Please design the cover that closes the left service opening in the cast column of a cleanroom robot. Take the lower front screw as zero, with sizes going back and up.

The column has M5 threads at 0 and 148 back, each at 0, 230 and 460 up. The opening runs from 8 to 140 back and from 8 to 452 up. The flat seat round it starts at -7; the next cover begins at 154.5 back, and the seat ends at 471 up. From 39 to 146 back, a hand hole for carrying the robot cuts into the seat from 468 up.

A fan keeps the column under suction, 60 Pa at most, so the cover should lie flat and leak little. It is wiped with alcohol and taken off for service. We need 400 a year.

The load is tiny: 60 Pa on 0.076 m² is 4.6 N. What matters is a flat plate that overlaps the opening all round. I use 1.5 mm 5052 sheet, laser-cut and painted, with no bends.

The plate is 160.5 x 474 mm. It overlaps the opening by 14 to 15 mm on every side, which gives the screws a full land, and it stops 0.5 mm short of the next cover and 1 mm below the hand hole. Its corners have a radius of 5, and its cut edges are deburred all round before painting, so nothing sharp meets a wiping cloth or a hand in the hole above.

Six 5.5 mm holes take the M5 screws with 0.25 mm of play all round, enough for threads drilled in a casting. A flange would stiffen the long edges, but the seat already backs them.

CAD program (build123d, mm):

```python
"""Side cover. y runs back and z up; the brief's zero, the lower front screw, lies at y = -229, z = 98."""

from build123d import *

RIGHT = (1, 0, 0)
CUT = Mode.SUBTRACT
CLEAR = {2: 2.4, 2.5: 2.9, 3: 3.4, 4: 4.5, 5: 5.5, 6: 6.6, 8: 9, 10: 11}
SHEET = 1.5


def grid(us, vs):
    return [(u, v) for u in us for v in vs]


SIDE_Y, SIDE_Z = (-235.5, -75), (91, 565)
SIDE_SCREWS = grid([-229, -81], [98, 328, 558])


def outline(corners):
    """A polygon through (u, v) or (u, v, radius)."""
    with BuildSketch() as sketch:
        with BuildLine():
            Polyline(*[c[:2] for c in corners], close=True)
        make_face()
        for u, v, radius in (c for c in corners if len(c) == 3 and c[2]):
            fillet(sketch.vertices().sort_by_distance((u, v, 0))[0], radius)
    return sketch.sketch if sketch.face().normal_at().Z > 0 else Sketch([-sketch.face()])


def rect(us, vs, radius=0):
    return outline([(us[0], vs[0], radius), (us[1], vs[0], radius), (us[1], vs[1], radius), (us[0], vs[1], radius)])


def on(axis, level, points):
    """Points (u, v) on the plane square to an axis: (y, z) for x, (x, z) for y, (x, y) for z."""
    return [{"x": (level, u, v), "y": (u, level, v), "z": (u, v, level)}[axis] for u, v in points]


def prism(sketch, axis, start, end, mode=Mode.ADD, draft=0):
    """Extrudes a sketch along an axis; with draft it narrows toward the end."""
    plane = {"x": Plane.YZ.offset(start), "y": Plane.XZ.offset(-start), "z": Plane.XY.offset(start)}[axis]
    way = Vector(on(axis, end - start, [(0, 0)])[0]).normalized()
    profile = plane * sketch
    body = extrude(profile, abs(end - start), dir=way, mode=Mode.PRIVATE if draft else mode)
    if draft:
        walls = [face for face in body.faces() if abs(face.normal_at().dot(way)) < 0.5]
        add(body.solid().draft(walls, Plane(plane.origin, z_dir=way), draft), mode=mode)


def drill(points, way, diameter, depth):
    with Locations(*[Plane(point, z_dir=way) for point in points]):
        Cylinder(diameter / 2, depth, align=(Align.CENTER, Align.CENTER, Align.MIN), mode=CUT)


with BuildPart() as part:
    prism(rect(SIDE_Y, SIDE_Z, 5), "x", 0, SHEET)
    drill(on("x", 0, SIDE_SCREWS), RIGHT, CLEAR[5], SHEET)

result = part.part
```
